This piece stays on a turtle's shell and holds a 240 g backpack that slides in from the front and comes off by hand. Datum: the pack's underside, over the shell's crown; the tail is behind.

The crown lies 4.7 mm below, curved R110 across and R250 along the spine. Between shell and saddle go two foam pads, 2 mm thick (squeezed 0.3), 22 mm long and 36 mm wide, centred 20 mm ahead and behind. The pack has two rails, 1.8 mm deep, from 32 mm ahead to 29 mm behind. Their outer flanks flare at 45° from 14.5 to 16.3 mm off the midline. Screw heads 4 mm across and 1.6 mm high, 11.5 mm off the midline, pass over as it slides. A tooth under the pack, 8 mm wide and 1.3 mm deep, has its front face 47 mm behind; the pack ends at 50 mm. Knocks at the front tilt it with 0.34 N m. Wet use, ten a year.

The tilting moment decides the layout. Two feet, one over each pad, split 0.34 N m into 8.5 N up and down, and each leans 4.6° to lie flat on the R250 spine.

Two cheeks carry the dovetail channel, with 0.2 mm clearance on the 45° flanks, a flared mouth and a closed rear end. So the channel takes the loads, and the catch only stops the pack from sliding forward. The end stop is left open over the middle 27.4 mm, which lets the screw heads through.

The catch is a tongue 8 mm wide and 1.2 mm thick from the rear foot. Its barb overlaps the tooth by 0.8 mm behind a 30° ramp. Over about 16 mm of free length that is 1.5 x 1.2 x 0.8 / 16² = 0.6 % strain, easy for PA12. A ribbed tab sticks out behind the pack for the finger. I print it in PA12 powder on its side, so that the tongue bends along the layers.

The part in CadQuery (millimetres):

```python
"""Saddle."""

import math
import cadquery as cq

FIT = 0.2  # clearance a side on printed pieces
LEAD_IN = 0.4  # how far the channel's mouth flares, to each side and down
M2_HEAD_ROOM = 4.4
SLEEVE_L = 90
CAP_SCREW_X = 11.5
SADDLE_W, SADDLE_L, SADDLE_T, SADDLE_Y, SADDLE_H, SADDLE_DEEP, SADDLE_R = 38, 64, 1.4, 40, 3, 8, 2
CROWN_R, SPINE_R = 110, 250  # the shell's curves across and along the spine, gauged on the animal before its saddle is printed
LINING_T = 2
LINING_L = 22
LINING_Y = 20
FOOT_LEAN = math.degrees(math.asin(LINING_Y / SPINE_R))
DOVETAIL_X, DOVETAIL_H, DOVETAIL_STOP, DOVETAIL_MOUTH = (12.5, 14.5), 1.8, 3, 2  # two rails under the pack, with flanks at 45 degrees
LANE = CAP_SCREW_X + M2_HEAD_ROOM / 2  # half the width that the caps' screw heads pass through
TOOTH_L, TOOTH_H, BARB, BARB_L, BARB_RAMP = 3, 1.3, 0.8, 1, 30  # a tooth under the pack's rear end, and the barb that rises in front of it
TONGUE_W, TONGUE_T, TONGUE_Z, TAB = 8, 1.2, -4.4, (14, 9, 2)  # pressing the tab behind the pack lets it go


def block(x0, x1, y0, y1, z0, z1):
    return cq.Workplane("XY").box(x1 - x0, y1 - y0, z1 - z0, centered=False).translate((x0, y0, z0))


def across(y):
    """The plane across the spine at y; its normal points to the head."""
    return cq.Workplane("XZ", origin=(0, y, 0))


def saddle_foot(side):
    """The plane across the axis of the hollow under the front (-1) or rear (1) foot, which leans to lie on the shell's dome."""
    place = (
        cq.Location((0, 0, -SADDLE_H - LINING_T - SPINE_R))
        * cq.Location((0, 0, 0), (1, 0, 0), -side * FOOT_LEAN)
        * cq.Location((0, 0, SPINE_R - CROWN_R))
        * cq.Location((0, 0, 0), (1, 0, 0), 90)
    )
    return cq.Workplane(cq.Plane(place))


def channel(grow=0):
    """The outline of the saddle's dovetail channel."""
    top, low = DOVETAIL_X[1] + FIT * math.sqrt(2) + grow, -DOVETAIL_H - grow
    return cq.Sketch().polygon([(-top - DOVETAIL_H, low), (top + DOVETAIL_H, low), (top, 0), (-top, 0), (-top - DOVETAIL_H, low)])


end, hollow = SADDLE_L / 2, CROWN_R + LINING_T
barb, barb_top, tongue_top = SLEEVE_L - TOOTH_L - FIT - SADDLE_Y, BARB - TOOTH_H, TONGUE_Z + TONGUE_T
ramp, tab = (barb_top - tongue_top) / math.tan(math.radians(BARB_RAMP)), SLEEVE_L - SADDLE_Y + 1

# two cheeks
saddle = (
    cq.Workplane("XY", origin=(0, 0, -FIT))
    .rect(SADDLE_W, SADDLE_L)
    .extrude(-SADDLE_DEEP)
    .edges("|Z")
    .fillet(SADDLE_R)
    .cut(block(-DOVETAIL_X[0], DOVETAIL_X[0], -end - 1, end + 1, -FIT - SADDLE_DEEP - 1, 1))
)

# the feet join them
foot_r = hollow + SADDLE_T
foot_edge = math.sqrt(foot_r**2 - LANE**2)
for side in (-1, 1):
    foot = (
        saddle_foot(side)
        .moveTo(-LANE, 0)
        .lineTo(LANE, 0)
        .lineTo(LANE, foot_edge)
        .threePointArc((0, foot_r), (-LANE, foot_edge))
        .close()
        .extrude(LINING_L / 2, both=True)
    )
    saddle = saddle.union(foot)

# the catch: a tongue from the rear foot, with its barb and its ribbed tab
tongue = (
    cq.Workplane("YZ")
    .polyline([
        (LINING_Y, TONGUE_Z), (tab + TAB[2], TONGUE_Z), (tab + TAB[2], tongue_top), (barb, tongue_top), (barb, barb_top), (barb - BARB_L, barb_top),
        (barb - BARB_L - ramp, tongue_top), (LINING_Y, tongue_top),
    ])
    .close()
    .extrude(TONGUE_W / 2, both=True)
)
tab_plate = (
    cq.Workplane("XY", origin=(0, tab + TAB[1] / 2, TONGUE_Z))
    .rect(TAB[0], TAB[1])
    .extrude(TONGUE_T)
    .edges("|Z")
    .fillet(TAB[2])
)
rib = block(-TONGUE_W / 2, TONGUE_W / 2, tab + TAB[1] - TAB[2], tab + TAB[1], tongue_top, tongue_top + TONGUE_T)
saddle = saddle.union(tongue).union(tab_plate).union(rib)

for side in (-1, 1):
    saddle = saddle.cut(saddle_foot(side).circle(hollow).extrude(LINING_Y + 1, both=True))

# the channel is flared at the front and ends in a stop
saddle = saddle.cut(across(end - DOVETAIL_STOP).placeSketch(channel()).extrude(SADDLE_L))
mouth = across(-end).placeSketch(channel(LEAD_IN), channel().moved(cq.Location((0, 0, -DOVETAIL_MOUTH)))).loft()
saddle = saddle.cut(mouth)
saddle = saddle.cut(block(-LANE, LANE, -end, end, -DOVETAIL_H, 0))

result = saddle
```
